- Drives the two plungers of a solvent pump, each with 6 mm stroke, half a turn apart.
- The shaft stands upright. Heights are from the top face of the lower main bearing.
- Main bearings 6000 (10 x 26 x 8): from -8 to 0, and from 71 to 79.
- Two bearings 6004 (20 x 42 x 12) roll against the plungers' crossheads, centred at heights 10 and 58.
- Worst load: 430 N sideways on one 6004. Torque 1.1 Nm, up to 221 rpm.
- Coupling above: clamps a 10 mm shaft from 84 up; from 85 up its bore has a flat 4.5 mm from the axis. The motor's shaft comes down in it to 102.
- A proximity switch, 8 mm across, looks at the shaft at height 34, its tip 15 mm from the axis. It needs 1 mm to metal, and one clear gap each turn.
- Dry, inside a closed housing. 800 a year.

Both eccentrics and both journals carry pressed bearings, so they are ground: 42CrMo4, turned, milled for the flats, then ground to 10.01 and 20.01 mm.

The eccentrics sit 3 mm off the axis on opposite sides, which gives the 6 mm strokes. Between them the shaft is 28 mm thick, and its faces are the shoulders for the 6004 bearings. Outside them it is 13 mm. That is the key size: 6.5 + 3 = 9.5 mm stays inside the eccentric's 10 mm radius, so each bearing slides on over the end. It also forms the shoulders for the main bearings.

The 28 mm part is centred on the shaft, so a plain face reaches 14 + 3 = 17 mm from its 6004's centre. The inner ring ends at about 13.6 mm, so a plain face lies 3.4 mm over the shield, which turns with the outer ring and may rub. Each face is therefore cut back 0.5 mm outside a 26 mm circle about its eccentric. The shoulder that is left ends at 13 mm, on the inner ring.

Bending stress is greatest beside the upper eccentric: 337 N x 11 mm on 13 mm diameter gives 17 MPa, which is little for this steel.

The 28 mm part passes the switch at 1 mm. A flat 4 mm deep opens the gap once a turn. Chamfers lead the bearings on.

The journals' 10.01 mm doesn't suit the end for the coupling. That is a press size: the coupling's 10 mm bore may not slide on, and the upper bearing would have to be pressed along the whole end. So from height 80 up, just above that bearing, the shaft is ground to 10 h6 (9.991 to 10.000 mm). The bearing then needs a light push at most until it meets its seat.

CAD program (OpenSCAD, mm):

```openscad
// Camshaft.

$fn = 96;

PLUNGER_Z = [60, 108];
THROW = 3;
CASE_TOP = 124;
CAM_FLOOR = 50;

ECCENTRIC_Z = [for (z = PLUNGER_Z) z - 6 - CAM_FLOOR];
JOURNAL_Z = [-8, CASE_TOP - 3 - CAM_FLOOR];
CAMSHAFT_END = 96;
CAMSHAFT_FLAT = 85;
// m5, for bearings 6000 and 6004
JOURNAL_D = 10.01;
ECCENTRIC_D = 20.01;
// h6, for the coupling; the upper bearing passes over it
COUPLING_D = 10;
COUPLING_Z = 80;
// the shoulders for the 6004 bearings, and the cut round them that clears the shields
SHOULDER_D = 26;
RELIEF = 0.5;
// the flat that opens the proximity switch's gap once a turn
INDEX_Z = (PLUNGER_Z[0] + PLUNGER_Z[1]) / 2 - CAM_FLOOR;
INDEX_FLAT = 10;

low = ECCENTRIC_Z[0];
high = ECCENTRIC_Z[1];
eps = 0.01;

module block(xs, ys, zs) {
    translate([xs[0], ys[0], zs[0]])
        cube([xs[1] - xs[0], ys[1] - ys[0], zs[1] - zs[0]]);
}

// a rod along z, with a chamfer at its start and at its end
module rod(d, start, end, c_start = 0, c_end = 0) {
    r = d / 2;
    rotate_extrude()
        polygon(concat(
            [[0, start]],
            c_start > 0 ? [[r - c_start, start], [r, start + c_start]] : [[r, start]],
            c_end > 0 ? [[r, end - c_end], [r - c_end, end]] : [[r, end]],
            [[0, end]]
        ));
}

// a cut that leaves a shoulder about the eccentric at x
module relief(x, start, end) {
    translate([x, 0, 0])
        difference() {
            rod(40, start, end);
            rod(SHOULDER_D, start - eps, end + eps);
        }
}

difference() {
    union() {
        rod(JOURNAL_D, JOURNAL_Z[0], COUPLING_Z, c_start = 0.5);
        rod(COUPLING_D, 0, CAMSHAFT_END, c_end = 0.5);
        rod(13, 0, JOURNAL_Z[1]);
        rod(28, low + 12, high);
        translate([THROW, 0, low]) rod(ECCENTRIC_D, 0, 12, c_start = 0.4);
        translate([-THROW, 0, high]) rod(ECCENTRIC_D, 0, 12, c_end = 0.4);
    }
    relief(THROW, low + 12 - eps, low + 12 + RELIEF);
    relief(-THROW, high - RELIEF, high + eps);
    block([INDEX_FLAT, 15], [-14, 14], [INDEX_Z - 6, INDEX_Z + 6]);
    block([4.5, 6], [-5, 5], [CAMSHAFT_FLAT, CAMSHAFT_END + eps]);
}
```
